The undriven wheel pair of a wall printer's trolley needs an axle that turns with its wheels. Measured from the axle's middle, alike on both sides, a ball bearing 17 × 30 × 7 lies from 193 to 200 mm and has nothing else to stop its inner ring moving inward. A loose spacer fills 200 to 224.3, and a wheel hub of bore 17.03 follows to 269.3, with a keyway for a 5 × 5 × 20 key centred at 244.3. An end cap, drawn in by an M6 screw, bears on the hub at 264.3. Each wheel carries up to 300 N at 246.8 mm, indoors and at walking pace or slower; 150 axles are needed a year.

The bearings want a hard stop on their inner side, so the axle is 20 mm in the middle and steps to 17 mm journals at 193 mm each way. It is sawn, turned and keywayed from C45.

The worst bending is at the bearing: 300 N × 50.3 mm = 15 N m. On a 17 mm section that is 15,100/482 = 31 MPa, far below what C45 bears, so the bearing's bore settles the size and not the strength.

Each end stops at 263.3, 1 mm short of the cap. The M6 screw, in a thread 16 deep, therefore clamps cap, hub, spacer and inner ring against the shoulder instead of bottoming on the axle. The keyways are cut 0.02 under the key's width, so the keys stay put while the hubs are slid on. Both lie on the same side, which allows one setting for the two cuts.

The model, in build123d:

```python
"""Front axle."""

from build123d import *

PROFILE = 40
HALF = PROFILE / 2
RAIL_W = 60
RAIL_Y = 240
BASE_W = 420
SIDE_Y = BASE_W / 2 - HALF
WHEEL_W = 45
WHEEL_PLAY = 0.7
WHEEL_OUT = RAIL_Y + RAIL_W / 2 - WHEEL_PLAY
AXLE_D, JOURNAL_D, KEY_L, KEY_GRIP, AXLE_TAP = 20, 17, 20, 0.02, 16
CAP_T = 5
B6903 = (17, 30, 7)
BLOCK_T = 20
AXLE_SHOULDER = SIDE_Y + BLOCK_T / 2 - B6903[2]
AXLE_END = WHEEL_OUT - CAP_T - 1
WHEEL_KEY_Y = WHEEL_OUT - WHEEL_W + 20
KEYS = {12: (4, 1.8), 16: (5, 2.3), 17: (5, 2.3), 20: (6, 2.8)}  # DIN 6885: width, depth in the hub
CUT = Mode.SUBTRACT


def across(axis, at):
    """The sketch plane square to an axis; it is drawn in (y, z), (x, z) or (x, y)."""
    return {"x": Plane.YZ.offset(at), "y": Plane.XZ.offset(-at), "z": Plane.XY.offset(at)}[axis]


def rods(axis, spots, d, ends, mode=Mode.ADD):
    with Locations(across(axis, sum(ends) / 2)), Locations(*spots):
        Cylinder(d / 2, abs(ends[1] - ends[0]), mode=mode)


def holes(axis, spots, d, ends):
    rods(axis, spots, d, ends, CUT)


def outline(points):
    """A closed sketch through (u, v) or (u, v, corner radius)."""
    twice_area = sum(a[0] * b[1] - b[0] * a[1] for a, b in zip(points, [*points[1:], points[0]]))
    with BuildSketch() as sketch:
        Polygon(*[p[:2] for p in (points if twice_area > 0 else points[::-1])], align=None)
        for u, v, r in [p for p in points if len(p) > 2]:
            fillet(sketch.vertices().sort_by_distance((u, v, 0))[0], r)
    return sketch.sketch


def slots(axis, spots, length, width, ends, turn=0):
    with BuildSketch() as sketch:
        with Locations(*spots):
            SlotOverall(length, width, rotation=turn)
    return extrude(across(axis, ends[0]) * sketch.sketch, amount=ends[1] - ends[0], dir=[float(axis == a) for a in "xyz"], mode=Mode.PRIVATE)


def turned(points, mode=Mode.ADD):
    """Revolves (radius, z) about the z axis."""
    revolve(Plane.XZ * outline(points), Axis.Z, mode=mode)


WHEEL_KEYWAYS = [(JOURNAL_D, -WHEEL_KEY_Y), (JOURNAL_D, WHEEL_KEY_Y)]
keyways = WHEEL_KEYWAYS

with BuildPart() as shaft:
    half = [(0, AXLE_END), (JOURNAL_D / 2 - 0.5, AXLE_END), (JOURNAL_D / 2, AXLE_END - 0.5), (JOURNAL_D / 2, AXLE_SHOULDER), (AXLE_D / 2, AXLE_SHOULDER)]
    turned(half + [(r, -z) for r, z in half[::-1]])
    for s in (-1, 1):
        holes("z", [(0, 0)], 6, (s * AXLE_END, s * (AXLE_END - AXLE_TAP)))  # M6
    for d, z in keyways:
        wide, in_hub = KEYS[d]
        add(slots("x", [(0, z)], KEY_L, wide - KEY_GRIP, (d / 2 + in_hub - wide - 0.3, d), 90), mode=CUT)  # P9

result = shaft.part
```
